Make one support that serves both ends of a vertical ball screw on a stone saw, 120 a year. The screw's axis is 48 mm from the slide plate that carries the supports. The upper support holds two angular contact bearings, 25 × 52 × 15 mm, and takes all the thrust, 15,000 N at peak; the lower holds one ball bearing of the same size, which must float as the screw warms. The screw is 32 mm thick. As the slide moves, both supports pass between guide supports 102 mm apart and in front of a plate 90 mm from the slide. A home switch stands out of that plate, with its face 82 mm from the slide, and senses the lower support's steel front. Splash is mostly kept off.

Both ends use 52 mm bearings, so one bore does for both. It is 29.7 mm deep. A pair of 15 mm bearings stands 0.3 mm proud and a cap clamps it; a single bearing shares the same bore with a spacer and keeps its float.

The block is milled from S235 bar, 96 × 80 × 40 mm. That leaves 3 mm to the guide supports on each side and 10 mm to the plate in front. The home switch has 2 mm to the lower support, so the block can't be made deeper. The floor under the bearings has a 36 mm hole for the 32 mm screw. A 46 mm recess, 2 mm deep, keeps the floor off the inner rings.

Thrust at 48 mm gives 720 N m. Four M8 screws, 10 and 30 mm up the foot, carry it with about 10,800 N in each of the far pair. Two 10 mm dowels hold the alignment. They are only 12 mm deep, so about 12 mm of steel remains between them and the bore.

CAD program (FreeCAD, mm):

```python
"""Bearing block. The screw's axis is the z axis, and the slide plate lies at y = -48. Drawn as the upper support, its bore open at the top; the lower one is fitted upside down."""

import FreeCAD as App
import Part
from FreeCAD import Vector

Y, Z = Vector(0, 1, 0), Vector(0, 0, 1)


def both(size, middle=0):
    return middle - size, middle + size


def grid(a, b):
    return [(i, j) for i in a for j in b]


PITCH = {3: 0.5, 4: 0.7, 5: 0.8, 6: 1, 8: 1.25, 10: 1.5, 12: 1.75, 16: 2, 24: 3}
LEAD_IN = 1
DOWEL = 10
DOWEL_SEAT = 12
SCREW_HEIGHT = 48
BEARING_D = 52
BEARING_W = 15
BEARING_SHOULDER = 46
BEARING_BLOCK, BEARING_BLOCK_SCREWS, BEARING_BLOCK_DOWELS = Vector(96, 80, 40), grid(both(38), (10, 30)), grid(both(18), (20,))
BEARING_CAP_SCREWS = grid(both(32), both(16))
BEARING_NIP = 0.3
BEARING_RELIEF = 2
SCREW_WAY = 36
BEARING_FLOOR = BEARING_BLOCK.z - 2 * BEARING_W + BEARING_NIP


def at_z(points, z):
    return [(x, y, z) for x, y in points]


def holes(shape, points, d, depth, normal=Z):
    for p in points:
        shape = shape.cut(Part.makeCylinder(d / 2, depth, Vector(*p), -normal))
    return shape


def blind_threads(shape, points, d, depth, normal=Z):
    shape = holes(shape, points, d, depth, normal)
    return holes(shape, points, round(d - PITCH[d], 1), depth + 3 * PITCH[d], normal)


def seat(shape, d, top, depth):
    """A bore on the z axis with its lead-in."""
    shape = holes(shape, [(0, 0, top)], d, depth)
    return shape.cut(Part.makeCone(d / 2, d / 2 + LEAD_IN, LEAD_IN, Vector(0, 0, top - LEAD_IN)))


support = Part.makeBox(BEARING_BLOCK.x, BEARING_BLOCK.y, BEARING_BLOCK.z, Vector(-BEARING_BLOCK.x / 2, -SCREW_HEIGHT, 0))
support = seat(support, BEARING_D, BEARING_BLOCK.z, BEARING_BLOCK.z - BEARING_FLOOR)
support = holes(support, [(0, 0, BEARING_FLOOR)], BEARING_SHOULDER, BEARING_RELIEF)
support = holes(support, [(0, 0, BEARING_FLOOR)], SCREW_WAY, BEARING_FLOOR)
support = blind_threads(support, at_z(BEARING_CAP_SCREWS, BEARING_BLOCK.z), 6, 14)
support = blind_threads(support, [(x, -SCREW_HEIGHT, z) for x, z in BEARING_BLOCK_SCREWS], 8, 17, -Y)
support = holes(support, [(x, -SCREW_HEIGHT, z) for x, z in BEARING_BLOCK_DOWELS], DOWEL, DOWEL_SEAT, -Y)

result = support.removeSplitter()
Part.show(result)
```
